We need the cross plates that keep a crane's box girder square. They stand every 1650 mm along it; 152 a year.

Datum is the middle of the box. The webs' inner faces are 1184 mm apart and the flanges' inner faces 2276 mm. The top flange is in compression and the bottom one in tension. Trolley wheels of 85 kN roll along the top, over one web.

Angles of 75 x 75 mm run along the box and must pass unbroken. Two are on each web, with their tops 100 mm below and 600 mm above the datum, and one is under the middle of the top flange. A fitter has to get through the girder. A layer of cables up to 50 mm thick, about 700 mm wide, lies on trays whose top is 1040 mm below the datum.

A full plate would hold the box best, but people, cables and five angles have to pass. I cut it from 8 mm S355 and weld it to both webs and the top flange.

It ends 40 mm above the bottom flange, so no weld crosses that flange, where the tension is highest. The manhole is 1400 x 700 mm with 200 mm corners, which leaves 242 mm of plate on each side. The cables get their own slot, 800 x 80 mm, with its lower edge level with the trays. Keeping it apart from the manhole leaves a 260 mm band across the plate between the two.

Notches 100 mm deep clear the 75 mm angles, so these run through in long lengths. Beside the web notches 142 mm of plate remains. The openings have rounded corners and are cut in the same pass as the outline.

CAD program (build123d, mm):

```python
"""Diaphragm. It stops short of the bottom flange, which carries the tension.

The origin is the middle of the box; x points up and y across, from web to web.
"""

from types import SimpleNamespace as Sizes
from build123d import *

def row(count, pitch):
    """Evenly spaced places about zero."""
    return [(k - (count - 1) / 2) * pitch for k in range(count)]


def grid(xs, ys):
    return [(x, y) for x in xs for y in ys]


GIRDER_TOP, GIRDER_BOTTOM = 10500, 8200
GIRDER_IN, GIRDER_OUT = 2000, 3200  # faces of the webs
FLANGE = Sizes(width=1300, t=12)
WEB = Sizes(length=1950, count=15, t=8, height=GIRDER_TOP - GIRDER_BOTTOM - 2 * FLANGE.t, z=(GIRDER_TOP + GIRDER_BOTTOM) / 2)
GIRDER_ROOM = GIRDER_OUT - GIRDER_IN - 2 * WEB.t
DIAPHRAGM = Sizes(count=19, pitch=1650, t=8, gap=40, manhole=(700, 1400), corner=200)
STIFFENER = Sizes(leg=75, wall=6, length=6000, count=5, levels=(-100, 600), notch=100)
CABLE_WAY = Sizes(length=800, height=80, z=8350)  # slot for the cables; z is a height over the floor, as the girder's top and bottom are


def opening(size, centres, corner=20):
    with Locations(*centres):
        RectangleRounded(*size, corner, mode=Mode.SUBTRACT)


with BuildPart() as part:
    with BuildSketch():
        with Locations((DIAPHRAGM.gap / 2, 0)):
            Rectangle(WEB.height - DIAPHRAGM.gap, GIRDER_ROOM)
        opening(DIAPHRAGM.manhole[::-1], [(0, 0)], DIAPHRAGM.corner)
        opening((CABLE_WAY.height, CABLE_WAY.length), [(CABLE_WAY.z - WEB.z, 0)], 35)
        opening((STIFFENER.notch, 2 * STIFFENER.notch), grid([z - STIFFENER.leg / 2 for z in STIFFENER.levels], row(2, GIRDER_ROOM)))
        opening((2 * STIFFENER.notch, STIFFENER.notch), [(WEB.height / 2, 0)])
    extrude(amount=DIAPHRAGM.t / 2, both=True)

result = part.part
```
